A navigation light sits on the shoulder of a survey boat's deck, which is 2.4 mm ASA. Design what holds its screws from inside. Taking the light's centre as datum, two M3 screws stand 33 mm fore and aft of it and end 4.6 mm inside the skin; an 8 mm hole in the centre passes the lead. The light's base is a slim oval, 84 mm long and 33 mm wide, on a sponge that must be squeezed evenly from 1.5 to 1 mm by those two screws alone. Outboard, the deck stays flat for only 17 mm from the centre. The light weighs 28 g, so shocks matter less than the sponge's push. No water may pass along the screws. With one light on each side, 400 are needed a year.

Two screws 66 mm apart must press a wide sponge, and between them a thin plastic skin would bow. The backing is therefore as much a stiffener as a nut: 8 mm of 5052, laser-cut, tapped, anodised, and bonded to the skin.

Its outline follows the light's, 76 mm long, 16 mm wide at the ends and 27 mm in the middle. That supports the skin where the sponge is widest. Half of 27 mm is 13.5 mm, which stays on the deck's flat. A plain bar as narrow as the ends would leave only 4 mm beside the lead's hole; this leaves 9.5 mm.

The M3 threads are blind and 5.5 mm deep for screws that enter 4.6 mm, so no water comes through. They sit 5 mm from the ends. The plate is symmetrical and fits either side of the boat.

The part in build123d (millimetres):

```python
"""Light backing."""

import math
from build123d import *

LIGHT_SCREWS = 33
BACKING_T, BACKING_TAP = 8, 5.5  # bonded behind the deck while their fittings' waxed screws hold them in place; their holes are blind, and let no water in
LIGHT_BACKING = (8, 14, 38)


def outline(corners, inset=0.0, plane=Plane.XY):
    """A face through anticlockwise corners (u, v, radius), set in by inset, or by one inset for each side."""
    points = [Vector(c[0], c[1]) for c in corners]
    insets = inset if isinstance(inset, list) else [inset] * len(points)
    ways = [(b - a).normalized() for a, b in zip(points, points[1:] + points[:1])]
    bends = []
    for k, corner in enumerate(corners):
        a, b = ways[k - 1], ways[k]
        turn = math.atan2(a.cross(b).Z, a.dot(b))
        point = points[k] + (b * insets[k - 1] - a * insets[k]) / math.sin(turn)
        radius = corner[2] - math.copysign(1, turn) * min(insets[k - 1], insets[k], key=abs) if len(corner) > 2 and corner[2] else 0
        reach = radius * math.tan(abs(turn) / 2)
        bends.append((point - a * reach, a, point + b * reach, radius))
    edges = []
    for (start, way, end, radius), following in zip(bends, bends[1:] + bends[:1]):
        if radius:
            edges.append(Edge.make_tangent_arc(start, way, end))
        edges.append(Edge.make_line(end, following[0]))
    return plane * Face(Wire(edges))


def both_sides(half):
    """The corners of a starboard half, and their mirror images."""
    return half + [(-c[0], *c[1:]) for c in reversed(half)]


UP = (Align.CENTER, Align.CENTER, Align.MIN)
SIDES = (-1, 1)  # the plate's two ends; y runs fore and aft
LIGHT_HOLES = [(0, side * LIGHT_SCREWS) for side in SIDES]


def backing(plate, bore, screws):
    """Its face at z = 0 is bonded to the deck."""
    with BuildPart() as block:
        extrude(plate, amount=BACKING_T)
        Cylinder(bore / 2, BACKING_T, align=UP, mode=Mode.SUBTRACT)
        with Locations(*screws):
            Cylinder(3 / 2, BACKING_TAP, align=UP, mode=Mode.SUBTRACT)
    return block.part


end, middle, length = LIGHT_BACKING  # half widths, half length

result = backing(outline(both_sides([(end, -length, 5), (middle, 0, 40), (end, length, 5)])), 8, LIGHT_HOLES)
```
